This is the first segment of a prosthetic finger; four per hand make 80 a year. From the knuckle axis, x runs outward and z to the back of the hand. It turns from -5° to 85° on a 3 mm pin in a metal mount 11 mm wide. At x = 35 it carries the outer segment, 11 mm wide, on another 3 mm pin. A 1.5 mm link runs along the middle plane between the two. A return spring of 0.6 mm wire is coiled round the outer pin at a mean radius of 2.6 mm. One leg runs 9 mm back toward the knuckle at y = -3.2, z = 2.6, and presses on this segment toward the back of the hand. A 3 mm cross pin, 16 mm long, pulls the finger closed at (9.5, -6). It normally pulls with 115 N, and with 570 N before its link parts. If the finger is knocked toward the palm, it must fold without moving that pin's drive. Opened fully, it meets a stop face on the mount at x = 9.1 and the outer segment's heel at x = 31.5, both above z = 5.4. A fingertip push loads these with about 750 and 400 N.

Two side walls and a bridge across the back do all the work, so the middle stays free for mount, link and outer segment. I sinter the part in PA12: the inside is too enclosed to mill simply, and 80 a year do not pay for a mould.

The walls are 2.7 mm thick and 11.6 mm apart. At 570 N the cross pin bears on each with 285 N over 3 x 2.2 mm, about 43 MPa. That is close to what this nylon takes, and is why the link has to part first.

The cross pin sits in a slot, not a hole. It pulls at the near end. When a knock folds the finger, the slot lets the pin run outward. It has room for 10 mm, but after about 8.5 mm the pin's link meets the link in the middle. An open finger therefore folds by about 53°, and a knock that goes further loads the links.

The bridge fills the space between mount and heel when the finger is open. The push then passes along it as compression, with about 20 MPa on the heel's face and 32 MPa on the stop's. Both pivot holes are reamed in line. Their pin heads are 0.8 mm high and sunk by 0.6 mm, so they stand 0.2 mm proud.

The knuckle pin has to hold back the stop's 750 N. Each wall takes half of that, 375 N. Under the pin's head the recess leaves 2.1 mm of wall, and the chamfer of a plain 3 mm hole would take another 0.3 mm. On the 3 x 1.8 mm that remain, this would make 69 MPa, more than this nylon should take. So each wall has a brass bush at the knuckle, 3 x 5 x 2 mm, in a hole without a chamfer; that brings the nylon down to 38 MPa. The outer pin holds back only 400 N, or 37 MPa in its plain holes, and needs no bush.

The bushes are cut from tube and pressed in from outside with a film of epoxy, up to an 11.6 mm spacer between the walls. Flush with the inner faces, they both lie on the pin's full width, clear of its tapered tip. They are then reamed in line until the pin slides through and only the knurl under its head bites.

The model, in FreeCAD:

```python
"""Finger base. The drive pin pulls at the near end of its slot, and runs along it when a knock folds the finger.

Open, its back is a strut between the mount's stop face and the outer segment's heel, and the pin is slack: a push of 60 N on the fingertip does not load the pin's link."""

import math
import FreeCAD as App
import Part
from FreeCAD import Vector

CURL_RANGE = (-5, 85)
PROXIMAL = 35
FINGER_WIDTH = 17
FORK = 11.6
LINK_FOOT = (5.4, 4.5)
LINK_SLOT = 1.8
DRIVE_PIN = (9.5, -6)
DRIVE_PIN_D = 3
FOLD_SLOT = 10
ROOF = (11.5, 31.5)
ROOF_Z = 5.4
PIVOT = 3
PIVOT_HEAD = (5.4, 0.8)
PIVOT_BUSH_D = 5  # brass bushes 3 x 5 x 2, one in each wall, carry the knuckle pin
TIGHT_NYLON = 0.04  # under a bush pressed into nylon
RETURN_WIRE = 0.6
RETURN_R = 2.6
Y = Vector(0, 1, 0)


def polar(r, angle):
    return r * math.cos(math.radians(angle)), r * math.sin(math.radians(angle))


def turned(point, angle):
    """A point (x, z) turned about Y."""
    c, s = polar(1, angle)
    return point[0] * c + point[1] * s, point[1] * c - point[0] * s


def outline(*corners):
    """A polygon of corners (x, z)."""
    points = [Vector(x, 0, z) for x, z in corners]
    return Part.Face(Part.makePolygon(points + points[:1]))


def belt(*discs):
    """The outline that runs anticlockwise round discs (x, z, radius)."""
    normals = [math.atan2(b[1] - a[1], b[0] - a[0]) - math.acos((a[2] - b[2]) / math.dist(a[:2], b[:2])) for a, b in zip(discs, discs[1:] + discs[:1])]
    spans = []
    for k, (x, z, r) in enumerate(discs):
        sweep = (normals[k] - normals[k - 1]) % math.tau
        angles = [normals[k - 1] + f * sweep for f in (0, 0.5, 1)]
        spans.append([Vector(x + r * math.cos(t), 0, z + r * math.sin(t)) for t in angles])
    edges = []
    for span, following in zip(spans, spans[1:] + spans[:1]):
        edges.append(Part.Arc(*span).toShape())
        edges.append(Part.LineSegment(span[-1], following[0]).toShape())
    return Part.Face(Part.Wire(edges))


def prism(face, low, high):
    """A face drawn in x, z, extruded along Y."""
    return face.translated(Y * low).extrude(Y * (high - low))


def block(x0, x1, y0, y1, z0, z1):
    return Part.makeBox(x1 - x0, y1 - y0, z1 - z0, Vector(x0, y0, z0))


def spline(points, start, end):
    """A cubic spline through points at unit steps of its parameter, with the given end derivatives."""
    last = len(points) - 1
    factors, slopes = [0], [start]
    for k in range(1, last):
        pivot = 4 - factors[-1]
        slopes.append(((points[k + 1] - points[k - 1]) * 3 - slopes[-1]) * (1 / pivot))
        factors.append(1 / pivot)
    slopes.append(end)
    for k in range(last - 1, 0, -1):
        slopes[k] = slopes[k] - slopes[k + 1] * factors[k]

    poles = [points[0], points[0] + start * (1 / 3)]
    for k in range(1, last):
        bend = (points[k + 1] - points[k]) * 6 - slopes[k] * 4 - slopes[k + 1] * 2
        poles.append(points[k] - bend * (1 / 6))
    poles += [points[-1] - end * (1 / 3), points[-1]]

    curve = Part.BSplineCurve()
    curve.buildFromPolesMultsKnots(poles, [4] + [1] * (last - 1) + [4], [float(k) for k in range(last + 1)], False, 3)
    return curve.toShape()


def cross_section(x, y0, y1, z0, z1, n, mid):
    """The outline across X at x. n: 2 an ellipse, 3 full, 6 nearly square, (above, below)."""
    y, half, edges = (y0 + y1) / 2, (y1 - y0) / 2, []
    for high, power in zip((z1 - mid, z0 - mid), n):
        turns = [k * math.pi / 200 for k in range(201)]
        rise = [abs(math.sin(t)) ** (2 / power) if 0 < k < 200 else 0 for k, t in enumerate(turns)]
        fine = [Vector(x, y + half * math.copysign(abs(math.cos(t)) ** (2 / power), math.cos(t)), mid + high * r) for t, r in zip(turns, rise)]
        run = [0]
        for a, b in zip(fine, fine[1:]):
            run.append(run[-1] + (b - a).Length)
        points, i = [fine[0]], 0
        for k in range(1, 12):
            s = run[-1] * k / 12
            while run[i + 1] <= s:
                i += 1
            points.append(fine[i] + (fine[i + 1] - fine[i]) * ((s - run[i]) / (run[i + 1] - run[i])))
        points.append(fine[-1])
        way = Vector(0, 0, math.copysign(run[-1] / 12, high))
        edges.append(spline(points, way, way * -1))
    return Part.Wire(edges)


def evened(rows, count):
    """Rows at even steps, on curves that pass through the given ones and never overshoot them."""
    steps = [math.hypot(b[0] - a[0], max(abs(v - u) for u, v in zip(a[1:5], b[1:5]))) for a, b in zip(rows, rows[1:])]
    rates = [[(v - u) / h for u, v in zip(a, b)] for a, b, h in zip(rows, rows[1:], steps)]
    slopes = [rates[0], *([2 * p * q / (p + q) if p * q > 0 else 0 for p, q in zip(a, b)] for a, b in zip(rates, rates[1:])), rates[-1]]
    out = []
    for i in range(count):
        s, k = i * sum(steps) / (count - 1), 0
        while k < len(steps) - 1 and s > steps[k]:
            s, k = s - steps[k], k + 1
        t, h = s / steps[k], steps[k]
        out.append([(1 + 2 * t) * (1 - t) ** 2 * a + t * (1 - t) ** 2 * h * p + t * t * (3 - 2 * t) * b + t * t * (t - 1) * h * q
                    for a, b, p, q in zip(rows[k], rows[k + 1], slopes[k], slopes[k + 1])])
    return out


def body(rows, count=18):
    """A smooth solid along X through rows."""
    sections = [cross_section(*r[:5], r[5:7], r[7]) for r in evened(rows, count)]
    return Part.makeLoft(sections, True, False, False, 8)


MOUNT_EYE = 3.3
BROW_X = turned(LINK_FOOT, -CURL_RANGE[0])[0] + MOUNT_EYE  # the mount's stop face, along the open finger
BUSH_SEAT = PIVOT_BUSH_D - TIGHT_NYLON  # without a chamfer, which would shorten the bush's hold
PROXIMAL_HOLES = [(0, BUSH_SEAT, BUSH_SEAT), (PROXIMAL, PIVOT, PIVOT + 0.6)]  # x, diameter, diameter of the 90 degree mouth

w, (near, z), far = FINGER_WIDTH / 2, DRIVE_PIN, DRIVE_PIN[0] + FOLD_SLOT
rows = [
    (-7, -w, w, -11.5, 9, 4, 8, 0),
    (9, -w, w, -11.5, 9, 3, 8, 0),
    (21, -w + 0.2, w - 0.2, -11, 8, 2.8, 7, 0),
    (33, -w, w, -8, 8, 3.5, 4, 0),
    (42, -w, w, -8, 8, 4, 4, 0),
]
part = body(rows, count=8)
side = belt((0, 0, 6), (near, z, 4), (far + 0.5, z + 0.2, 3.8), (PROXIMAL, 0, 5.5), (26, 7, 2.5), (14, 7.5, 2.5))
part = part.common(prism(side, -w - 1, w + 1))

gap = outline((-8, -12), (far + 3.5, -12), (far + 3.5, -7), (far + 6.5, -7), (far + 6.5, -12), (45, -12), (45, 12),
              (ROOF[0], 12), (ROOF[0], ROOF_Z), (BROW_X, ROOF_Z), (BROW_X, 12), (-8, 12)) if False else None
gap = outline((-8, -12), (far + 3.5, -12), (far + 3.5, -7), (far + 6.5, -7), (far + 6.5, -12), (45, -12), (45, 12),
              (ROOF[1], 12), (ROOF[1], ROOF_Z), (BROW_X, ROOF_Z), (BROW_X, 12), (-8, 12))
part = part.cut(prism(gap, -FORK / 2, FORK / 2))
part = part.cut(block(0, ROOF[0], -LINK_SLOT / 2 - 0.2, LINK_SLOT / 2 + 0.2, 0, ROOF_Z + 1.5))
ledge = block(24.5, 28.5, -FORK / 2, -1.3, RETURN_R + RETURN_WIRE / 2, ROOF_Z)  # the return spring's ledge
part = part.fuse(ledge).removeSplitter()

slot = belt((near + 0.15, z, DRIVE_PIN_D / 2 + 0.15), (far - 0.15, z, DRIVE_PIN_D / 2 + 0.15))
part = part.cut(prism(slot, -w - 1, w + 1))
for x, d, mouth in PROXIMAL_HOLES:
    at = Vector(x, w - 0.6, 0)
    part = part.cut(Part.makeCylinder((PIVOT_HEAD[0] + 0.4) / 2, 2, at, Y))
    part = part.cut(Part.makeCylinder(d / 2, FINGER_WIDTH, at, Y * -1))
    if mouth > d:
        part = part.cut(Part.makeCone(mouth / 2, d / 2, (mouth - d) / 2, at, Y * -1))

result = part.removeSplitter()
Part.show(result)
```
